Design the right-hand wall of a tracked carrier's hull, which passes half of a 370 N loaded weight to the running gear. With x forward and z up from the middle of the hull's top face, a 37 mm gearhead bolts inside: 12 mm boss at (-177, -27), six M3 screws on a 31 mm circle about (-170, -27). An idler axle's 9 mm spigot slides 7.5 mm fore and aft about (165, -29). Eight outside posts, tapped M5, stand at z = -61.5, x = -113, -62.5, -13, 36.5 and 88.5, and at (-121, -24), (-22, -24) and (117.5, -27.5). The 1.5 mm floor has its underside at z = -56.5, with 16 mm tabs at x = -88 and 62. Its ends fold up to outer faces at x = -194.5 and 184.5, across 45 degree slopes that take 13.5 mm off the tail's corner and 21.5 mm off the nose's. The lid's edges rest on the wall at z = -9 from x = -121.5 to 100, and a front panel takes M4 screws at (110.5, -16.5) and (132.5, -16.5). This panel and the rear deck are 2 mm thick and lie on the wall with their tops at z = 0; the panel bends down at 45 degrees from x = 165. We need 300 a year for dry, rough ground.

Every interface lies in one plane, so a flat 2 mm sheet of DC01 steel does the job, laser cut in one pass with all its holes. It is welded to the floor and powder coated with it.

Five posts stand below the floor. The wall therefore drops in a skirt to z = -65.5, with rounded lugs of 7.5 mm radius about those posts. The posts run onto flush M5 studs, pressed into 5 mm holes, so nothing stands up inside the hull. The studs set the lugs' size: a flush M5 stud wants about 7.2 mm from its middle to the sheet's edge. Lugs of 6.5 mm radius would fall 0.7 mm short, so the edge could bulge and the stud hold less firmly; 7.5 mm leaves 0.3 mm to spare.

The gearhead's boss gets a 12.3 mm hole and its screws 3.4 mm holes. The idler's slot is 9.3 mm wide, which guides the spigot with 0.3 mm of play. Slots of 16.2 x 1.7 mm take the floor's tabs and set the wall's place before welding. The top edge steps down to z = -9 so that the lid's edges sit on it, flush with the wall's outside.

CAD program (OpenSCAD, mm):

```openscad
// Right side wall, drawn flat: X is forward, Y is the brief's z, and Z runs outward from the wall's inner face.

$fn = 96;
eps = 0.01;

SHEET = 2;
FLOOR_T = 1.5;
BEND_R = 1.5;
BAY_H = 53;
FLOOR_TOP = -SHEET - BAY_H;
FLOOR_Z = FLOOR_TOP - FLOOR_T;
TAIL_X = -194.5;
NOSE_X = 184.5;
TAIL_CHAMFER = 13.5;
NOSE_CHAMFER = 21.5;  // keeps the nose inside the tracks, so that they meet a 70 mm step first
BROW_X = 165;
TUB_LINE = [[TAIL_X, -SHEET], [TAIL_X, FLOOR_Z + TAIL_CHAMFER], [TAIL_X + TAIL_CHAMFER, FLOOR_Z],
            [NOSE_X - NOSE_CHAMFER, FLOOR_Z], [NOSE_X, FLOOR_Z + NOSE_CHAMFER]];
TAB_XS = [-88, 62];  // floor tabs that locate the side walls
TAB_L = 16;
TAB_PLAY = 0.2;
SKIRT_X = [-120, 96];
SKIRT_Z = -65.5;
STUD_D = 5;
STUD_LUG_R = 7.5;  // a flush M5 stud wants about 7.2 mm from its middle to the sheet's edge
CLEAR_M3 = 3.4;
CLEAR_M4 = 4.5;
LIP_X = [-121.5, 100];
LIP_H = 9;
REBATE_X = [LIP_X[0] - 1.5, LIP_X[1] + 2.5];  // where the side walls step down for the lid's lips
BRACKET_X = 121.5;
BRACKET_SCREW_DX = 11;
BRACKET_SCREW_Z = -16.5;
POSTS = [each [for (x = [-113, -62.5, -13, 36.5, 88.5]) [x, -61.5]],
         [-121, -24], [-22, -24], [117.5, -27.5]];
TAIL_AXIS = [-177, -27];  // motor
NOSE_AXIS = [165, -29];   // idler
AXLE_SLOT = 11;  // lengths of the slots for M6 and M5 screws in the plate that holds the idler axle's outer end; they give its travel
STAY_SLOT = 7.5;
IDLER_TRAVEL = (AXLE_SLOT - 6) + (STAY_SLOT - 5);
IDLER_SPIGOT_D = 9;  // the axle's inner end slides in a slot of the side wall
SHAFT_OFFSET = 7;
MOTOR_BOSS_D = 12;
MOTOR_PCD = 31;

brow = BROW_X - SHEET * sqrt(2);  // the underside of the panel's slope is x + z = brow
outer = BEND_R + FLOOR_T;

function xy(c) = [c[0], c[1]];
function unit(v) = v / norm(v);

// Points of the arc of radius r that rounds corner p between neighbours a and b.
function fillet(a, p, b, r) =
    let (u = unit(a - p), v = unit(b - p),
         half = acos(u * v) / 2,
         centre = p + unit(u + v) * r / sin(half),
         start = p + u * r / tan(half) - centre,
         from = atan2(start[1], start[0]),
         sweep = sign(cross(p - a, b - p)) * (180 - 2 * half),
         n = ceil($fn * abs(sweep) / 360))
    [for (i = [0:n]) centre + r * [cos(from + sweep * i / n), sin(from + sweep * i / n)]];

// An outline through corners [x, y] or [x, y, radius].
module rounded(corners) {
    n = len(corners);
    polygon([for (i = [0:n - 1])
        let (c = corners[i])
        each len(c) == 3
            ? fillet(xy(corners[(i + n - 1) % n]), xy(c), xy(corners[(i + 1) % n]), c[2])
            : [c]]);
}

module outline() {
    rounded([
        TUB_LINE[0], [each TUB_LINE[1], outer], [each TUB_LINE[2], outer],
        [SKIRT_X[0] - 6, FLOOR_Z, 2], [SKIRT_X[0], SKIRT_Z, 3],
        [SKIRT_X[1], SKIRT_Z, 3], [SKIRT_X[1] + 6, FLOOR_Z, 2],
        [each TUB_LINE[3], outer], [each TUB_LINE[4], outer],
        [NOSE_X, brow - NOSE_X], [brow + SHEET, -SHEET, 2],
        [REBATE_X[1], -SHEET], [REBATE_X[1], -LIP_H],
        [REBATE_X[0], -LIP_H], [REBATE_X[0], -SHEET]
    ]);
}

module tab_slots() {
    for (x = TAB_XS)
        translate([x, FLOOR_Z + FLOOR_T / 2])
            square([TAB_L + TAB_PLAY, FLOOR_T + TAB_PLAY], center = true);
}

module motor_holes() {
    translate(TAIL_AXIS) {
        circle(d = MOTOR_BOSS_D + 0.3);
        translate([SHAFT_OFFSET, 0])
            for (a = [30:60:330])
                rotate(a) translate([MOTOR_PCD / 2, 0]) circle(d = CLEAR_M3);
    }
}

module idler_slot() {
    translate(NOSE_AXIS)
        hull()
            for (e = [-1, 1])
                translate([e * IDLER_TRAVEL / 2, 0]) circle(d = IDLER_SPIGOT_D + 0.3);
}

difference() {
    linear_extrude(SHEET) {
        outline();
        for (p = POSTS) translate(p) circle(STUD_LUG_R);
    }
    translate([0, 0, -eps])
        linear_extrude(SHEET + 2 * eps) {
            tab_slots();
            for (p = POSTS) translate(p) circle(d = STUD_D);
            for (e = [-1, 1])
                translate([BRACKET_X + e * BRACKET_SCREW_DX, BRACKET_SCREW_Z]) circle(d = CLEAR_M4);
            motor_holes();
            idler_slot();
        }
}
```
